The upper shell of a four-outlet mains block carries everything inside it. Sizes are in mm; z is from the table, x and y from the middle.
1. Wells at (±27, ±27), 39 across and 17.5 deep, for plugs with flats 32 apart in y and 4.5 keys; pins 4.8, 19 apart in y. Flat plugs to CEE 7/16, 36 x 14.4 at most, also fit.
2. Earth strips, 3 wide, enter from below. Their legs stand 23 from each well's centre in x, their loops 29.5 apart.
3. Carriers bear under the wells at z = 21 and fasten at z = 18, at (±47.2, ±17) and (±47.2, ±37), by 2.9 screws and 2.1 spigots. Their staked heads, 11 from each well's centre in x, and their tipping shutters, at the pin holes, rise to z = 21.2.
4. The base meets it at z = 26.5, in lobes of radius 31; 2.9 case screws enter at z = 20, at (0, ±43.5), (38, 0) and (-25, 0). The base's tongue, 0.8 thick and 1.5 high, stands 1.2 in from the outside; its lugs, close inside the wall, reach z = 30.
5. A 7 cord, which its standard lets be 6.3 to 8, enters on that seam at x = -49.5. Its clamp screws on at (-41, ±8, 20).
6. 150 N on a well; 60 N cord pull.
7. Glossy, translucent, V-0; 100,000 yearly.

A glossy, translucent V-0 shell that takes 150 N points to polycarbonate, injection moulded in a polished tool.

The shell is 2 mm thick, and well walls and floors are 1.5 mm. With the carriers at z = 21, that puts the top at 40 mm. Flats 33 mm apart and 5.5 mm slots guide the plug as it goes home. The slots' edges are chamfered 1.4 mm to let the flat plug in.

Behind each earth loop a channel gives the leg room to bend. Its 4 mm slot runs on through the well's floor, so the loops pass from below and the tool can form the slot without a side core.

Bosses of 6.2 mm, with 2.5 mm pilots, hang from the shell. Even if a clamp boss stood free over its full 18.5 mm, half the cord pull would give 30 x 18.5 / 23 = 24 MPa. A hollowed rib between the clamp bosses bites the sheath.

Polycarbonate cracks from sharp roots, so the tool rounds the roots of all ribs and bosses to a radius of 0.5 mm. The model leaves these radii out.

The model, in FreeCAD:

```python
"""Cover."""

import math
import FreeCAD as App
import Part
from FreeCAD import Vector

PITCH = 54
LOBE = 31  # radius at the seam
HEIGHT = 40
SEAM = 26.5
WAIST = 16  # radius of the blend at the seam
WALL, RIB, DRAFT = 2, 1.3, 0.5
HALF = PITCH / 2
WAIST_AT = HALF + math.sqrt((LOBE + WAIST) ** 2 - HALF**2) - WAIST
BLEND_END = math.degrees(math.acos(HALF / (LOBE + WAIST)))
WELLS = [(x * HALF, y * HALF) for y in (-1, 1) for x in (-1, 1)]
COVER_FORM = (22, HEIGHT - SEAM, 1.05, 11)
REBATE, TONGUE_H = 1, 1.5
PLAY = 0.2  # a side, at the seam and round the carriers' spigots
# The ribs and bosses are drawn without their root radii, which are 0.5 in the tool
WELL_D, WELL_DEEP, WELL_WALL, WELL_DRAFT = 39, 17.5, 1.5, 1  # WELL_D holds at half depth
PIN_PITCH, PIN_HOLE, PIN_SINK = 19, 5.5, 0.7
FLATS, FLATS_DOWN, GUIDE_SLOT = 33, 3.5, 5.5
SLOT_CHAMFER = 1.4  # on the slots' upright edges: it clears a flat plug to CEE 7/16 (EN 50075), 36 x 14.4 at most
EARTH_GAP = 29.5
LEAD_IN = 0.5
FLOOR = HEIGHT - WELL_DEEP
UNDER_FLOOR = FLOOR - WELL_WALL
ROOT = HEIGHT - 0.75 * WALL  # where the cover's walls and bosses begin
CLIP_SLOT, CHANNEL_W, CHANNEL_REACH = 4, 8.6, 26
FIN_X, FIN_Y, FIN_L = 17.8, 12.5, 6
WEB_X, WEB_END, TIE_END = 30.6, 30.5, 35
WAIST_RIB_ANGLE, WAIST_RIB_L = 50, 6  # round a lobe from the row's axis, and inward from its outer face
RELIEF, RELIEF_D, DIMPLE_D, DIMPLE_AT = 0.3, 12, 2.4, (-8.5, 8)  # under a well's floor
BOSS_D, BOSS_END = 6.2, 20
POST_X, POST_Y, POST_END = 20.2, 10, 18
POSTS = [(x * (HALF + POST_X), y * POST_Y) for x in (-1, 1) for y in (-1, 1)]  # from the middle of a row
WAIST_SCREW_Y, RIGHT_SCREW_X, LEFT_SCREW_X = 43.5, 38, -25
CASE_SCREWS = [(0, -WAIST_SCREW_Y), (0, WAIST_SCREW_Y), (RIGHT_SCREW_X, 0), (LEFT_SCREW_X, 0)]
PILOT = 2.5
MOUTH = 0.3
CORD_D = 7
CORD_MOST = 8
CORD_PLAY = 0.1
CORD_BITE = 0.85  # a side: drawn home, the clamp leaves 5.3, which still squeezes the thinnest cord by 1
BELL_L, BELL_R, BELL_ANGLE, BELL_SIDES = 4, 4, 65, 0.35  # sideways it flares by this share, as the waist does the rest
BELL_PAD_W, BELL_SEAM_W = 11.6, 16  # the wall is thickened behind it, and tongue and rebate stop short of it
CLAMP_X = -41
CLAMP_Y = 8
CLAMP_SCREWS = [(CLAMP_X, -CLAMP_Y), (CLAMP_X, CLAMP_Y)]
PEG_X = 11
PEG_EYE = 5
LEAN = math.tan(math.radians(DRAFT))
Z = Vector(0, 0, 1)


def both(*sizes):
    """Every choice of signs for these sizes."""
    choices = [()]
    for size in sizes:
        choices = [(*choice, s) for choice in choices for s in (-size, size)]
    return choices


def polygon(points):
    """The flat face with these corners."""
    return Part.Face(Part.makePolygon([*points, points[0]]))


def sewn(faces):
    """The solid that these faces close."""
    skin_faces = Part.Compound(faces)
    skin_faces.sewShape()
    return Part.Solid(skin_faces.Shells[0])


def spline(**points):
    """A smooth edge through points."""
    curve = Part.BSplineCurve()
    curve.interpolate(**points)
    return curve.toShape()


def pin(d, root, tip):
    """A round boss or core pin with draft: d across on the level root, thinner on the level tip."""
    length = abs(tip - root)
    return Part.makeCone(d / 2, d / 2 - LEAN * length, length, Vector(0, 0, root), Vector(0, 0, tip - root))


def drafted(corners, root, tip):
    """A wall or core with draft: the convex outline (its corners as x, y) on the level root, thinner on the level tip."""
    inset = LEAN * abs(tip - root)
    wide = [Vector(x, y, root) for x, y in corners]
    thin = []
    for before, corner, after in zip(wide[-1:] + wide[:-1], wide, wide[1:] + wide[:1]):
        a, b = (corner - before).normalize(), (after - corner).normalize()
        thin.append(corner + (b - a) * (inset / a.cross(b).Length) + Vector(0, 0, tip - root))
    sides = [polygon([wide[i - 1], wide[i], thin[i], thin[i - 1]]) for i in range(len(wide))]
    return sewn([polygon(wide), polygon(thin), *sides])


def rib(x, y, length, width, root, tip):
    """A straight wall with draft, its length along x and its width along y."""
    l, w = length / 2, width / 2
    return drafted([(x - l, y - w), (x + l, y - w), (x + l, y + w), (x - l, y + w)], root, tip)


def led_in(solid, size):
    """The solid with a chamfer round its top."""
    top = solid.BoundBox.ZMax
    return solid.makeChamfer(size, [e for e in solid.Edges if abs(e.CenterOfMass.z - top) < 0.01])


def slab(low, high):
    """All the room between two levels."""
    return Part.makeBox(4 * PITCH, 4 * PITCH, high - low, Vector(-2 * PITCH, -2 * PITCH, low))


def meridian(form, inset, t):
    """Point and outward normal of a lobe's conic profile, from the crown (t = 0) to the seam (t = 1)."""
    crown, rise, fullness, _ = form
    a, b, c = (1 - t) ** 2, 2 * fullness * t * (1 - t), t * t
    point = Vector((a * crown + (b + c) * LOBE) / (a + b + c), 0, SEAM + (a + b) * rise / (a + b + c))
    normal = Vector(rise * t * (fullness * t + 1 - t), 0, (LOBE - crown) * (1 - t) * (fullness * (1 - t) + t)).normalize()
    return point - normal * inset, normal


def on_lobe(form, inset, t, angle):
    """That point of the front left lobe, turned from +x toward the front by the angle."""
    point, turn = meridian(form, inset, t)[0], math.radians(angle)
    return Vector(point.x * math.cos(turn) - HALF, -point.x * math.sin(turn) - HALF, point.z)


def rolling_ball(form, angle):
    """The ball that blends the two front lobes, at this angle round the left one: the t that it touches, its centre and its radius."""
    share = (BLEND_END - angle) / (BLEND_END + 45)
    radius = 1 / (1 / WAIST + (1 / form[3] - 1 / WAIST) * share * share * (3 - 2 * share))
    low, high = (0, 1) if share > 1e-9 else (1, 1)
    while high - low > 1e-11:
        t = (low + high) / 2
        low, high = (t, high) if meridian(form, -radius, t)[0].x < HALF / math.cos(math.radians(angle)) else (low, t)
    return high, on_lobe(form, -radius, high, angle), radius


def blend_stations(form, count=36, fine=120):
    """The angles of the blend's sections, evenly spaced from the middle hollow to the seam."""
    angles = [BLEND_END - (BLEND_END + 45) * (1 - k / fine) ** 2 for k in range(fine + 1)]
    spots = [on_lobe(form, 0, rolling_ball(form, angle)[0], angle) for angle in angles]
    run = [0]
    for a, b in zip(spots, spots[1:]):
        run.append(run[-1] + (b - a).Length)
    stations = []
    for k in range(count):
        s = run[-1] * k / count
        i = sum(r <= s for r in run) - 1
        part = i + (s - run[i]) / (run[i + 1] - run[i])
        stations.append(BLEND_END - (BLEND_END + 45) * (1 - part / fine) ** 2)
    return stations + [BLEND_END]


def blend_arc(form, inset, angle):
    """One section of the blend: round the ball from the left lobe to the right one."""
    t, centre, radius = rolling_ball(form, angle)
    touch = on_lobe(form, inset, t, angle)
    middle = centre + (Vector(0, touch.y, touch.z) - centre).normalize() * (radius + inset)
    return Part.Arc(touch, middle, Vector(-touch.x, touch.y, touch.z)).toShape()


def skin(form, inset=0):
    """The solid cloverleaf above the seam, inset from the outer face."""
    # Four lofted blends.
    arcs = [blend_arc(form, inset, angle) for angle in blend_stations(form)]
    blend = Part.makeLoft([Part.Wire([arc]) for arc in arcs], False, False, False, 8).Faces[0]
    blends = [blend.rotated(Vector(), Z, 90 * k) for k in range(4)]
    # Four revolved lobes, trimmed to the blends and to the seam.
    profile = spline(Points=[on_lobe(form, inset, k / 30, 135) for k in range(34)], Parameters=[float(k) for k in range(34)])
    past_seam = spline(Points=[on_lobe(form, inset, 1 + 0.05 * math.sin(math.pi * k / 40), BLEND_END - (90 + 2 * BLEND_END) * k / 40) for k in range(41)])
    front = min(blends[0].Edges, key=lambda e: e.CenterOfMass.x)
    left = min(blends[3].Edges, key=lambda e: e.CenterOfMass.y)
    lobe = profile.revolve(Vector(-HALF, -HALF, 0), Z, 360).Faces[0]
    lobe.cutHoles([Part.Wire([front, past_seam, left])])
    lobe.fix(1e-7, 1e-7, 1e-7)
    lobe = lobe.common(slab(SEAM, 2 * HEIGHT)).Faces[0]
    sides = blends + [lobe.rotated(Vector(), Z, 90 * k) for k in range(4)]
    # The hollow in the middle, where the ball rests on all four lobes.
    t, centre, radius = rolling_ball(form, -45)
    corner = (on_lobe(form, inset, t, -45) - centre) * 3
    base = [centre + Vector(x * corner.x, y * corner.x, corner.z) for x, y in ((1, 1), (-1, 1), (-1, -1), (1, -1))]
    pyramid = sewn([polygon(base), *(polygon([centre, base[i - 1], base[i]]) for i in range(4))])
    ball = Part.makeSphere(radius + inset, centre, Vector(1, 0, 0))
    hollow = [f for f in ball.common(pyramid).Faces if isinstance(f.Surface, Part.Sphere)][0]
    # The four flat crowns and the seam close it.
    rims = [e for face in sides for e in face.Edges if e.BoundBox.ZLength < 1e-3]
    loops = [[e] for e in rims if e.CenterOfMass.z > SEAM + 1]
    loops.append(sorted((e for e in rims if e.CenterOfMass.z < SEAM + 1), key=lambda e: math.atan2(e.CenterOfMass.y, e.CenterOfMass.x)))
    caps = [Part.makeFace([Part.Wire(loop)], "Part::FaceMakerBullseye") for loop in loops]
    return sewn([*sides, hollow, *caps])


def outline(inset=0):
    """The cloverleaf as a flat face on the seam."""
    touch, tip = on_lobe(COVER_FORM, inset, 1, BLEND_END), HALF + (LOBE - inset) / math.sqrt(2)
    waist = Part.Arc(touch, Vector(0, inset - WAIST_AT, SEAM), Vector(-touch.x, touch.y, SEAM)).toShape()
    lobe = Part.Arc(Vector(touch.y, touch.x, SEAM), Vector(-tip, -tip, SEAM), touch).toShape()
    return Part.Face(Part.Wire([edge.rotated(Vector(), Z, 90 * k) for k in range(4) for edge in (lobe, waist)]))


def cord_way():
    """The bell-mouthed way for the cord through the left waist"""
    bend = math.radians(BELL_ANGLE)
    length = 2 * MOUTH + BELL_R * bend + BELL_R
    sections = []
    for k in range(11):
        # x outward from the throat, y the flare: a straight, an arc and a straight
        s = length * k / 10 - 2 * MOUTH
        turn = min(max(s, 0) / BELL_R, bend)
        rest = s - BELL_R * turn
        x = BELL_R * math.sin(turn) + rest * math.cos(turn)
        y = BELL_R * (1 - math.cos(turn)) + rest * math.sin(turn)
        centre = Vector(BELL_L - MOUTH - WAIST_AT - x, 0, SEAM)
        # Each ellipse starts at its lowest point, so that the surface's own seam lies below the cover.
        low = Vector(0, 0, -(CORD_MOST / 2 + CORD_PLAY + y))
        wide = Vector(0, CORD_MOST / 2 + BELL_SIDES * y, 0)
        sections.append(Part.Wire([Part.Ellipse(centre + low, centre + wide, centre).toShape()]))
    return Part.makeLoft(sections, True, False, False, 8)


def bell_pad(root):
    """The thicker wall behind the bell mouth, from the level root to the seam"""
    return rib(-WAIST_AT, 0, 2 * BELL_L, BELL_PAD_W, root, SEAM)


def seam_band(inset, play=0):
    """What the tongue or its rebate takes above the seam; it stops short of the bell mouth."""
    width = BELL_SEAM_W - 2 * play
    gap = Part.makeBox(2 * BELL_SEAM_W, width, TONGUE_H + play, Vector(-WAIST_AT - BELL_SEAM_W, -width / 2, SEAM))
    return outline(inset).extrude(Vector(0, 0, TONGUE_H + play)).cut(gap)


def beside_waists():
    """The places, each with its x pointing out of a lobe, of the ribs beside the front and the rear waist."""
    return [
        App.Placement(Vector(x, y, 0), App.Rotation(Z, math.copysign(WAIST_RIB_ANGLE if x < 0 else 180 - WAIST_RIB_ANGLE, y)))
        for x, y in WELLS
    ]


def well_radius(z):
    return WELL_D / 2 + (z - FLOOR - WELL_DEEP / 2) * math.tan(math.radians(WELL_DRAFT))


def well_room():
    """The room in one well: round wall, guide flats and slots, and the two pin holes."""
    r, side = well_radius(HEIGHT - LEAD_IN), WELL_D / 4
    profile = [(0, FLOOR), (well_radius(FLOOR), FLOOR), (r, HEIGHT - LEAD_IN), (r + 2 * LEAD_IN, HEIGHT + LEAD_IN), (0, HEIGHT + LEAD_IN)]
    room = polygon([Vector(x, 0, z) for x, z in profile]).revolve(Vector(), Z, 360)
    x, y = GUIDE_SLOT / 2, FLATS / 2
    flat = [(x + SLOT_CHAMFER, y), (x + side, y), (x + side, y + side), (x, y + side), (x, y + SLOT_CHAMFER)]
    room = room.cut([led_in(drafted([(i * px, j * py) for px, py in flat], FLOOR, HEIGHT - FLATS_DOWN), LEAD_IN) for i, j in both(1, 1)])
    for (y,) in both(PIN_PITCH / 2):
        hole = Part.makeCylinder(PIN_HOLE / 2, WELL_WALL, Vector(0, y, FLOOR - WELL_WALL))
        sink = Part.makeCone(PIN_HOLE / 2, PIN_HOLE / 2 + PIN_SINK, PIN_SINK, Vector(0, y, FLOOR - PIN_SINK))
        room = room.fuse(hole.fuse(sink))
    return room


def well_cup():
    """A left well as a solid cup, with all that is moulded on its outside."""
    side, lean = WELL_D / 4, LEAN * WELL_DEEP
    drum = Part.makeCone(well_radius(UNDER_FLOOR) + WELL_WALL, well_radius(ROOT) + WELL_WALL, ROOT - UNDER_FLOOR, Vector(0, 0, UNDER_FLOOR))
    # The wall steps in behind the guide flats.
    steps = both((GUIDE_SLOT + side) / 2 + WELL_WALL, (FLATS + side) / 2 + WELL_WALL)
    cup = drum.cut([rib(x, y, side, side, UNDER_FLOOR, HEIGHT - FLATS_DOWN - WELL_WALL) for x, y in steps])
    # A channel behind each earth clip, two fins toward the middle and two ring posts toward the outside.
    outside = [rib(0, 0, 2 * CHANNEL_REACH, CHANNEL_W, ROOT, UNDER_FLOOR)]
    outside += [rib(FIN_X, y, WELL_WALL, FIN_L, ROOT, UNDER_FLOOR) for (y,) in both(FIN_Y)]
    outside += [pin(BOSS_D, ROOT, POST_END).translated(Vector(-POST_X, y, 0)) for (y,) in both(POST_Y)]
    cup = cup.fuse(outside).removeSplitter()
    # Reliefs under the floor, for the staked heads and for the shutter's rising wing.
    reliefs = [Part.makeCylinder(PEG_EYE / 2, RELIEF, Vector(x, 0, UNDER_FLOOR)) for (x,) in both(PEG_X)]
    reliefs += [Part.makeCylinder(RELIEF_D / 2, RELIEF, Vector(0, y, UNDER_FLOOR)) for (y,) in both(PIN_PITCH / 2)]
    cup = cup.cut(reliefs)
    # The room in the channels, and the slots through wall and floor that the loops pass.
    room = rib(0, 0, 2 * (CHANNEL_REACH - WELL_WALL + lean), CHANNEL_W - 2 * (WELL_WALL - lean), UNDER_FLOOR, ROOT)
    cup = cup.cut(room.cut(drum))
    w = CLIP_SLOT / 2 + lean + LEAD_IN
    for (x,) in both(EARTH_GAP / 2 - LEAD_IN + side / 2):
        cup = cup.cut(rib(x, 0, side, CLIP_SLOT + 2 * lean, UNDER_FLOOR, ROOT))
        flare = [(-w, 0), (w, 0), (w - 2 * LEAD_IN, 2 * LEAD_IN), (2 * LEAD_IN - w, 2 * LEAD_IN)]
        cup = cup.cut(polygon([Vector(x - side / 2, y, UNDER_FLOOR + z) for y, z in flare]).extrude(Vector(side, 0, 0)))
    return cup.removeSplitter()


def bore(d, mouth):
    """A hole that rises from the level mouth, with draft and a lead-in."""
    return pin(d, mouth, HEIGHT).fuse(Part.makeCone(d / 2 + MOUTH, d / 2 - MOUTH, 2 * MOUTH, Vector(0, 0, mouth)))


def cover_inside():
    """All that hangs from the cover's shell."""
    left = well_cup()
    right = left.mirror(Vector(), Vector(1, 0, 0))
    parts = [(left if x < 0 else right).translated(Vector(x, y, 0)) for x, y in WELLS]
    holes = [Part.makeCylinder(DIMPLE_D / 2, RELIEF, Vector(x + DIMPLE_AT[0], y + DIMPLE_AT[1], UNDER_FLOOR)) for x, y in WELLS]
    # Webs from each well to the shell and to the other row, and ribs beside two waists.
    reach = LOBE - WELL_D / 2
    parts += [rib(x, y, RIB, reach, ROOT, WEB_END) for x, y in both(WEB_X, HALF + LOBE - reach / 2)]
    parts += [rib(x, 0, RIB, PITCH - WELL_D, ROOT, TIE_END) for (x,) in both(WEB_X)]
    waist_rib = rib(LOBE - WAIST_RIB_L / 2, 0, WAIST_RIB_L, RIB, ROOT, WEB_END)
    parts += [waist_rib.transformed(place.toMatrix()) for place in beside_waists()]
    # Screw bosses; those in the waists are tied to the shell.
    parts += [pin(BOSS_D, ROOT, BOSS_END).translated(Vector(x, y, 0)) for x, y in CASE_SCREWS + CLAMP_SCREWS]
    parts += [rib(0, y, RIB, WAIST_AT - WAIST_SCREW_Y, ROOT, WEB_END) for (y,) in both((WAIST_AT + WAIST_SCREW_Y) / 2)]
    parts.append(rib((WAIST_AT + RIGHT_SCREW_X) / 2, 0, WAIST_AT - RIGHT_SCREW_X, RIB, ROOT, WEB_END))
    # The bell mouth's pad, and the saddle that bites into the cord's sheath.
    parts.append(bell_pad(ROOT))
    parts.append(rib(CLAMP_X, 0, RIB, 2 * CLAMP_Y, ROOT, SEAM))
    holes.append(Part.makeCylinder(CORD_D / 2, 2 * RIB, Vector(CLAMP_X - RIB, 0, SEAM - CORD_BITE), Vector(1, 0, 0)))
    # Pilot holes for the screws and the carriers' spigots, cored up to the shell.
    holes += [bore(PILOT, POST_END).translated(Vector(x, y + row, 0)) for x, y in POSTS for (row,) in both(HALF)]
    holes += [bore(PILOT, BOSS_END).translated(Vector(x, y, 0)) for x, y in CASE_SCREWS + CLAMP_SCREWS]
    inside = parts[0].fuse(parts[1:]).removeSplitter().cut(holes)
    return inside.cut(slab(SEAM, HEIGHT).cut(skin(COVER_FORM, WALL / 2)))


def make_cover():
    cover = skin(COVER_FORM).cut(skin(COVER_FORM, WALL))
    cover = cover.cut(seam_band(REBATE, PLAY))
    cover = cover.fuse(cover_inside())
    cover = cover.cut(cord_way())
    room = well_room()
    cover = cover.cut([room.translated(Vector(x, y, 0)) for x, y in WELLS])
    return cover.removeSplitter()


result = make_cover()
Part.show(result)
```
